Job: take the motor's drive to a quadcopter's front propeller at a reduction of 6.25. Heights are from the arm's underside.

The pinion is PA6 with 12 teeth, module 0.3, 20° and a profile shift of +0.3. Its axis is 13.05 mm away and it spans heights 8.5 to 12.1. A steel shaft stands on the gear's axis, 1.9 mm over its knurl, up to 24.0. The upper bearing's top is at 6.5; its inner ring is 3 mm across, and the gear wants 0.15 mm of end play there. The arm has a deck at 7.8 with a 6 mm hole, and a round well of 12.5 mm radius above it.

The propeller's underside is at 24.4. Its socket is 4 mm deep and 4.78 mm across, with flats 3.78 mm apart. A 1.7 x 5 screw comes down through it to 24.6. Peak values are 7 N mm, 0.6 N of lift and 5,900 rpm. Annual need is 300,000, run dry and in dust.

A 6.25 reduction from 12 teeth means 75. I mould gear, stem and propeller seat as one piece of acetal, which runs dry against nylon and leaves no joint to slip. A shift of -0.3 answers the pinion's +0.3 and keeps the 13.05 mm centres.

The teeth are 2.5 mm wide, from 9.5 to 12. They carry 7 / 11.25 = 0.62 N, so the web behind them can be 1.3 mm thick, with six 3.6 mm holes to save weight.

The 5 mm stem rises to just under the propeller. Its foot narrows to 2.9 mm so that it can touch only the bearing's inner ring. The 1.83 mm bore grips the knurl, then narrows to 1.3 mm for the screw.

At the top is a 4.7 mm spigot with flats 3.7 mm apart, which takes the torque. It is 4.2 mm long for a 4 mm socket, so the screw clamps the propeller on the spigot's end and the shoulder stays clear.

The part in FreeCAD (millimetres):

```python
"""Front gear."""

import math
import FreeCAD as App
import Part
from FreeCAD import Vector

RIB_DRAFT = 0.6                  # ribs, bosses, slides
SCREW_LENGTH = 5
PILOT_D = 1.3
SEAM = 22                        # the arm's underside above the aircraft's zero, from which HUB_Z counts too
POD_TOP = 12
MODULE = 0.3
GEAR_TEETH = 75
SHIFT = 0.3
BACKLASH = 0.05
INNER_RING_D = 3
BEARING_TOP = 6.5
GEAR_FACE, GEAR_HOLES, GEAR_HOLE_D, GEAR_HOLE_R, GEAR_HOLE_PHASE = 2.5, 6, 3.6, 6.1, 42
STEM_D, STEM_BLEND = 5, 0.8
SPIGOT_D = 4.7
SPIGOT_FLAT = 1.85
SPIGOT_H = 4
KNURL_D = 1.9
END_PLAY = 0.15                  # set by a gauge as the gear is pressed on
HUB_Z = 46.4
HUB_H = 5.2


def tan(degrees):
    return math.tan(math.radians(degrees))


def polar(r, degrees):
    return r * math.cos(math.radians(degrees)), r * math.sin(math.radians(degrees))


def boss(at, root, tip, d, draft=RIB_DRAFT):
    """A round boss, or the pin of a hole, with diameter d at its tip."""
    base, direction, height = Vector(*at, root), Vector(0, 0, tip - root), abs(tip - root)
    if draft:
        return Part.makeCone(d / 2 + height * tan(draft), d / 2, height, base, direction)
    return Part.makeCylinder(d / 2, height, base, direction)


def pin(at, z0, z1, d):
    return boss(at, z0, z1, d, 0)


def lead_in(at, mouth, inward, d, size=0.3):
    """The chamfer at a bore's mouth."""
    return boss(at, mouth - inward * 0.1, mouth + inward * size, d, 45)


def cone(at, z0, z1, r, draft=RIB_DRAFT):
    """A drafted round with radius r at z0."""
    return boss(at, z0, z1, 2 * (r - abs(z1 - z0) * tan(draft)), draft)


def spur_profile(teeth, shift):
    """Involute teeth of 20 degrees, the first on +x."""
    pitch, pressure = MODULE * teeth / 2, math.radians(20)
    base, tip, root = pitch * math.cos(pressure), pitch + MODULE * (0.95 + shift), pitch - MODULE * (1.4 - shift)
    involute = lambda a: math.tan(a) - a
    thick = MODULE * (math.pi / 2 + 2 * shift * math.tan(pressure)) - BACKLASH
    half = lambda r: math.degrees(thick / 2 / pitch + involute(pressure) - involute(math.acos(min(base / r, 1))))
    point = lambda r, degrees: Vector(*polar(r, degrees), 0)
    radii, edges = (root, (root + tip) / 2, tip), []
    for k in range(teeth):
        at = 360 * k / teeth
        rising, falling = [point(r, at - half(r)) for r in radii], [point(r, at + half(r)) for r in radii[::-1]]
        edges += [Part.Arc(*rising).toShape(), Part.LineSegment(rising[-1], falling[0]).toShape(),
                  Part.Arc(*falling).toShape(),
                  Part.LineSegment(falling[-1], point(root, at + 360 / teeth - half(root))).toShape()]
    return Part.Face(Part.Wire(edges))


def shaft_top(seam):
    return HUB_Z + HUB_H - SCREW_LENGTH - 0.6 - seam


seam = SEAM

hub, top = BEARING_TOP + END_PLAY, HUB_Z + SPIGOT_H - seam
shoulder = top - SPIGOT_H - 0.2

profile = spur_profile(GEAR_TEETH, -SHIFT)
profile.translate(Vector(0, 0, POD_TOP))
gear = profile.extrude(Vector(0, 0, -GEAR_FACE))
gear = gear.cut(cone((0, 0), POD_TOP - GEAR_FACE, POD_TOP - 1.3, 9.5, 3))
gear = gear.cut([pin(polar(GEAR_HOLE_R, GEAR_HOLE_PHASE + 360 * k / GEAR_HOLES), POD_TOP, POD_TOP - 2, GEAR_HOLE_D)
                 for k in range(GEAR_HOLES)])

spigot = Part.makeCylinder(SPIGOT_D / 2, top - shoulder, Vector(0, 0, shoulder))
spigot = spigot.common(Part.makeBox(2 * SPIGOT_FLAT, SPIGOT_D + 1, top - shoulder,
                                    Vector(-SPIGOT_FLAT, -(SPIGOT_D + 1) / 2, shoulder)))
spigot = spigot.makeChamfer(0.3, [e for e in spigot.Edges if e.CenterOfMass.z > top - 0.01])

gear = gear.fuse([boss((0, 0), POD_TOP - 0.5, shoulder, STEM_D), boss((0, 0), POD_TOP, POD_TOP + STEM_BLEND, STEM_D - 0.1, 45),
                  boss((0, 0), POD_TOP - 0.5, hub + 0.9, STEM_D), boss((0, 0), hub + 0.9, hub, INNER_RING_D - 0.1, 45),
                  spigot]).removeSplitter()
gear = gear.cut([pin((0, 0), hub, shaft_top(seam) + 0.3, KNURL_D - 0.07), pin((0, 0), hub, top, PILOT_D),
                 lead_in((0, 0), hub, 1, KNURL_D - 0.07, 0.2)]).removeSplitter()

result = gear
Part.show(result)
```
